When someone pushes the open door of a steel wall cabinet against its stop, three hinge leaves twist the cabinet's thin rim, each with 17 N m about the hinge line; this part takes that twist to the side wall and to the flanges at both ends. Put the datum in the inside corner of wall and rim, half way along: the leaves' flat tails are 32 mm wide, stand 18 mm from the wall, reach 17.5 mm down from the rim and sit at 0 and ±275 mm, the end flanges' inner faces are at ±347 mm, and the sheet's corners have 1.5 mm inside radii. The finished cabinet goes through a phosphate bath and is coated; 1,200 a year.

The load is torsion, so I want a closed section. Half of the 50 N m goes to each end. In a square tube 18 x 18 x 2 that is 25,000 / (2 x 253 x 2), about 25 MPa of shear. The same wall slit open would see about 300 MPa, far past the yield of S235.

The 18 mm side fills the space between wall and leaves, so the tube touches both and can be welded to both. Its 3 mm corners clear the 1.5 mm radius between wall and rim.

It is sawn to 693 mm, which leaves 0.5 mm at each end flange. The ends are chamfered 1.5 mm on the wall's side; without that they would ride on the flanges' bends and hold the tube off the wall. Two 6 mm holes, 400 mm apart in the face away from the rim, drain the phosphate bath.

CAD program (build123d, mm):

```python
"""Rim stiffener. Square tube behind the tails of the hinge leaves; it takes their twist to the wall and end flanges. Origin: its middle, 9 mm from the wall (toward +y) and from the rim (toward +z)."""

from build123d import *

BOX_L = 700
SHEET, BEND_R = 1.5, 1.5  # the cabinet's sheet: thickness, inside bend radius
SEAM = 0.5
BODY_L = BOX_L - 2 * SHEET
RIM_TUBE, RIM_TUBE_WALL, RIM_TUBE_R, RIM_TUBE_L = 18, 2, 3, BODY_L - 2 * (SHEET + SEAM)  # under the hinges
RIM_TUBE_CHAMFER = BEND_R  # its ends clear the bends of the end flanges, so that it lies on the wall
RIM_DRAIN, RIM_DRAIN_PITCH = 6, 400  # the tube drains after the phosphate bath
UNDER = (Align.CENTER, Align.CENTER, Align.MAX)
CUT = Mode.SUBTRACT

with BuildPart() as stiffener:
    with BuildSketch(Plane.YZ):
        RectangleRounded(RIM_TUBE, RIM_TUBE, RIM_TUBE_R)
        offset(amount=-RIM_TUBE_WALL, mode=CUT)
    extrude(amount=RIM_TUBE_L / 2, both=True)
    with BuildSketch() as plan:
        Rectangle(RIM_TUBE_L, RIM_TUBE)
        chamfer(plan.vertices().group_by(Axis.Y)[-1], RIM_TUBE_CHAMFER)
    extrude(amount=RIM_TUBE, both=True, mode=Mode.INTERSECT)
    with GridLocations(RIM_DRAIN_PITCH, 0, 2, 1):
        Cylinder(RIM_DRAIN / 2, RIM_TUBE, align=UNDER, mode=CUT)

result = stiffener.part
```
